A toothed steering belt runs in a low room under the deck of an outdoor sweeper. The room is open at front and rear, and road grit would reach the belt. One identical piece closes each end.

Heights are in mm from the top edge of the cross tube that bounds the room below.

- The tube is 50.8 high and runs across between two side plates, 644 apart.
- The deck's underside is at +56.6.
- Brackets are welded to the outer face of the front tube up to −12, and stand 4 clear of that face above this height. The piece must fit behind them.
- It carries no load but thrown grit and spray.
- All neighbours are steel and form one welded frame, coated afterwards.
- 600 pieces a year.

Nothing loads this piece, so it is a plain rectangle of 1.9 mm S235, laser cut and without bends. It weighs about 0.6 kg.

It lies on the tube's outer face and laps it by 10 mm. That gives a seam for the weld and stays 2 mm above the place where the front brackets meet the tube. Behind them it fills 1.9 of the 4 mm.

The upper edge stops 1 mm under the deck, and each end 1 mm short of its side plate. The frame can then be out by that much, and the piece still drops in without trimming. The slits keep out stones and most spray, but not fine dust.

It has no holes and no handed features, so the same blank serves front and rear.

The part in build123d (millimetres):

```python
"""Belt shield. Two of these close the steering belt's room, at front and rear.

x runs across the machine, and y is the height above the ground: the tube's top edge is at y = 372.33.
"""

import math
from build123d import *

LIGHT = 1.9
SHEET = 3.04
THICK = 9.53


def outline(points):
    """A face through (x, y) corners. A third number rounds a corner, or chamfers it if negative; a list of points is a spline."""
    ends = [(Vector(*p[0][:2]), Vector(*p[-1][:2])) if isinstance(p, list) else (Vector(*p[:2]),) * 2 for p in points]
    edges, reached = [], []
    for k, p in enumerate(points):
        start, end = ends[k]
        if isinstance(p, list):
            edges.append(Edge.make_spline([Vector(*q) for q in p]))
        elif len(p) == 3:
            back, on = (ends[k - 1][1] - start).normalized(), (ends[(k + 1) % len(points)][0] - start).normalized()
            half = math.radians(back.get_angle(on)) / 2
            leg = p[2] / math.tan(half) if p[2] > 0 else -p[2]
            crown = start + (back + on).normalized() * (p[2] / math.sin(half) - p[2])
            start, end = start + back * leg, start + on * leg
            edges.append(Edge.make_three_point_arc(start, crown, end) if p[2] > 0 else Edge.make_line(start, end))
        reached.append((start, end))
    edges += [Edge.make_line(a[1], b[0]) for a, b in zip(reached, reached[1:] + reached[:1]) if (a[1] - b[0]).length > 1e-6]
    face = Face(Wire.combine(edges)[0])
    return face if face.normal_at().Z > 0 else -face


def both_sides(half):
    """The points of a half outline, then their mirror images across the second axis."""
    flip = lambda p: [flip(q) for q in p[::-1]] if isinstance(p, list) else (-p[0], *p[1:])
    return half + flip(half)


def pierce(diameter, points):
    """Round holes in the open sketch."""
    with Locations(*points):
        Circle(diameter / 2, mode=Mode.SUBTRACT)


def plate(edge, thick, *holes, windows=()):
    """A flat piece: its edge, round holes as (diameter, centres), and windows."""
    face = lambda shape: shape if isinstance(shape, Face) else outline(shape)
    with BuildPart() as piece:
        with BuildSketch():
            add(face(edge))
            for window in windows:
                add(face(window), mode=Mode.SUBTRACT)
            for diameter, centres in holes:
                pierce(diameter, centres)
        extrude(amount=thick)
    return piece.part


DECK_TOP = 432
SIDE_IN = 322
DECK_UNDER = DECK_TOP - SHEET
HEAD_PLATE_Z = 312
CROSS_TUBE = (38.1, 50.8)
SHIELD_FOOT = HEAD_PLATE_Z + THICK + CROSS_TUBE[1] - 10

result = plate(both_sides([(SIDE_IN - 1, SHIELD_FOOT), (SIDE_IN - 1, DECK_UNDER - 1)]), LIGHT)
```
